Each jaw of a sack gripper swings through 45° on this shaft. An air cylinder turns a lever at its middle, and two arms near its ends carry the tines.

Datum: mid-length.
- Lever: 25 mm wide, centred at 0, 30 mm bore, keyway 8 mm wide.
- Ball bearings 25 × 47 × 12, inner faces at ±118 mm. They must also locate the shaft endwise.
- Arms: 16 mm wide, centred at ±160 mm, 25 mm bore, keyway 8 mm wide.
- All three keyways lie on the same side, since lever and arms must line up.
- The lever brings 200 N·m and 1.7 kN of side force; each arm takes half the torque.
- Ends no further out than ±190 mm.
- Some 500 strokes an hour, in dust.
- 600 a year.

The lever's 30 mm bore matches a standard bright bar, so the middle keeps the bar's own surface and only the ends are turned. C45 is strong enough without hardening.

Beyond ±118 mm the shaft steps down to 25.01 mm, ground for the bearings. The two shoulders stop them and so hold the shaft endwise. Everything goes on from the ends. The shaft is 352 mm long and stands 8 mm proud of each arm.

Between the bearings the side force bends it with 1,700 × 248 / 4 = 105 N·m, about 46 MPa at the key seat. In the ends, 100 N·m gives 36 MPa of shear.

The keys are what limit it. The middle seat is 36 mm long and the outer ones 25, all 8 wide and 4 deep. The keys are 7 high, so they stand 3 mm into the hubs, and they bear only over a hub's width. The pressure there is 200,000 / (15 × 3 × 25) = 178 MPa in the lever and 100,000 / (12.5 × 3 × 16) = 167 MPa in each arm, nearly the same. That is about half the yield of S355, so hubs of that steel bear it too. The three seats are milled in one clamping, so that they line up.

The part in CadQuery (millimetres):

```python
"""Swing shaft."""

import cadquery as cq

RAIL_Y = 130
SWING_ARM_Y = 160
ARM_T = 16
BLOCK_T = 24
SWING_BEARING = (25, 47, 12)
SWING_D = 30
SWING_KEY = 8
SWING_KEY_L = 25
LEVER_KEY_L = 36
KEY_DEPTH = 4
EDGE = 0.5
BLOCK_IN = RAIL_Y - BLOCK_T / 2
SHAFT_END, JOURNAL = SWING_ARM_Y + ARM_T / 2 + 8, SWING_BEARING[0] + 0.01

shaft = (
    cq.Workplane("XZ")
    .polyline([
        (0, -SHAFT_END),
        (JOURNAL / 2 - EDGE, -SHAFT_END),
        (JOURNAL / 2, -SHAFT_END + EDGE),
        (JOURNAL / 2, -BLOCK_IN),
        (SWING_D / 2 - EDGE, -BLOCK_IN),
        (SWING_D / 2, -BLOCK_IN + EDGE),
        (SWING_D / 2, BLOCK_IN - EDGE),
        (SWING_D / 2 - EDGE, BLOCK_IN),
        (JOURNAL / 2, BLOCK_IN),
        (JOURNAL / 2, SHAFT_END - EDGE),
        (JOURNAL / 2 - EDGE, SHAFT_END),
        (0, SHAFT_END),
    ])
    .close()
    .revolve(360, (0, 0), (0, 1))
)

swing_keys = (
    cq.Workplane("YZ", origin=(SWING_BEARING[0] / 2 - KEY_DEPTH, 0, 0))
    .pushPoints([(0, -SWING_ARM_Y), (0, SWING_ARM_Y)])
    .slot2D(SWING_KEY_L, SWING_KEY, 90)
    .extrude(KEY_DEPTH)
)
lever_key = (
    cq.Workplane("YZ", origin=(SWING_D / 2 - KEY_DEPTH, 0, 0))
    .slot2D(LEVER_KEY_L, SWING_KEY, 90)
    .extrude(2 * KEY_DEPTH)
)

result = shaft.cut(swing_keys).cut(lever_key)
```
